A spring-set brake holds a chain hoist's load whenever its current is off, and this plate is the fixed face against which the brake disc is pressed. Three posts, 17 mm across with M8 threads, carry it at 64 mm from the axis, 120 degrees apart, and on its other side three hexagonal sleeves, 14 mm across flats, stand over the same places with the screws running through them. The disc's lining covers 74 to 110 mm in diameter, presses with 1,100 N, leaves about 20 N m in the plate and lifts off by only 0.4 mm in all; a 36 mm hub turns in the middle, a sheet-metal panel begins 76 mm from the axis, the room is closed and dry, and 3,000 plates are needed a year.

The job needs a flat steel ring with three holes. It is laser-cut from 6 mm S235, since 3,000 a year do not justify a press tool. Both faces are then ground, down to 5.6 mm: with only 0.4 mm of lift, a wavy sheet would drag on the lining. The plate stays bare, as its room is closed and dry.

The outside is 146 mm. The sleeves' corners reach 72.1 mm from the axis, so they stand fully on the plate, and 3 mm remain to the panel. The 56 mm bore lies 9 mm inside the lining's inner edge and 10 mm clear of the hub.

The holes are 8.5 mm for the M8 screws. 20 N m at 64 mm is only about 100 N for each of the three, and the sleeves bring as much again; the clamped joints hold both by friction.

The model, in FreeCAD:

```python
"""Brake plate."""

import math
import FreeCAD as App
import Part
from FreeCAD import Vector

BOLT_HOLE = 8.5


def polar(r, angle):
    return (r * math.cos(math.radians(angle)), r * math.sin(math.radians(angle)))


def circle_of(n, r, start=0):
    return [polar(r, start + k * 360 / n) for k in range(n)]


BRAKE_D = 146
BRAKE_PLATE_T = 5.6
BRAKE_PLATE_BORE = 56
BRAKE_SCREWS = circle_of(3, 64, 90)


def rod(d, z0, z1, at=(0, 0)):
    return Part.makeCylinder(d / 2, z1 - z0, Vector(at[0], at[1], z0))


def ring(outside, inside, thick):
    return rod(outside, 0, thick).cut(rod(inside, 0, thick))


plate = ring(BRAKE_D, BRAKE_PLATE_BORE, BRAKE_PLATE_T)
plate = plate.cut([rod(BOLT_HOLE, 0, BRAKE_PLATE_T, at) for at in BRAKE_SCREWS])

result = plate
Part.show(result)
```
